This plate joins a portal tractor's wheel leg to the horizontal slide that sets its track. Each tractor has a left and a right one; 20 a year.

Heights are from the ground, and lengths from the leg's middle, front to back.
- Leg: a tube 200 mm deep, its flat inner face ending at 2,055.
- Slide: a 120 mm square tube butting on the plate's other face, centred at height 1,975. It sits 95 behind the middle on the left leg and 95 ahead on the right.
- Below the slide a 10 mm rib runs down to 1,715, in line with the slide's middle.
- The track cylinder's two lugs stand above the slide. Their feet are 60 tall, centred at 2,100.
- An upright hose guard needs an edge to be welded to, 180 behind the middle.

The wheel puts 10.7 kN upward, 405 mm outboard of the slide's end and up to 595 mm ahead of the slide. The cylinder can push with 51 kN.

Left and right slides sit on opposite sides of the leg's middle, so I make the plate symmetrical and one blank serves both. It is laser-cut from S355.

At 360 mm wide it reaches 25 mm past the slide's outer edge on either leg, which leaves room for the weld, and its rear edge meets the hose guard. The top at 2,138 just covers the lugs' feet. The bottom at 1,690 takes the whole rib, and there the plate narrows to 260 mm.

The cylinder sets the thickness. It pushes 45 mm above the leg's end: 51 kN × 45 mm = 2.3 kN m. The lugs stand near one edge, so I count on only 150 mm of the plate's width. At 20 mm thick that gives 230 MPa. At 10 mm it would be over 900 MPa, beyond yield.

A window of 120 × 150 mm lies over the leg's face. Its edge gives a second run of weld between plate and leg.

The model, in CadQuery:

```python
"""Head plate."""

import cadquery as cq

SLEEVE = (160, 160, 10)
PORTAL_Z = 1975
LEG_Y = 600
HEAD_T = 20
HEAD_REAR = 420
LUG_H = 45
TRACK_RAM_Z = PORTAL_Z + SLEEVE[1] / 2 + LUG_H


def mirrored(half):
    """The corners of an outline that is symmetric about x = 0, from its right half."""
    return half + [(-x, y) for x, y in half[::-1] if x]


reach = LEG_Y - HEAD_REAR
head = (
    cq.Workplane("XY")
    .polyline(mirrored([(reach - 50, 1690), (reach, 1850), (reach, TRACK_RAM_Z + 38)]))
    .close()
    .extrude(HEAD_T)
    .edges("|Z")
    .fillet(20)
)

# welded to the leg round this window too
window = (
    cq.Workplane("XY", origin=(0, 1730, 0))
    .box(120, 1880 - 1730, HEAD_T, centered=(True, False, False))
    .edges("|Z")
    .fillet(40)
)

result = head.cut(window)
```
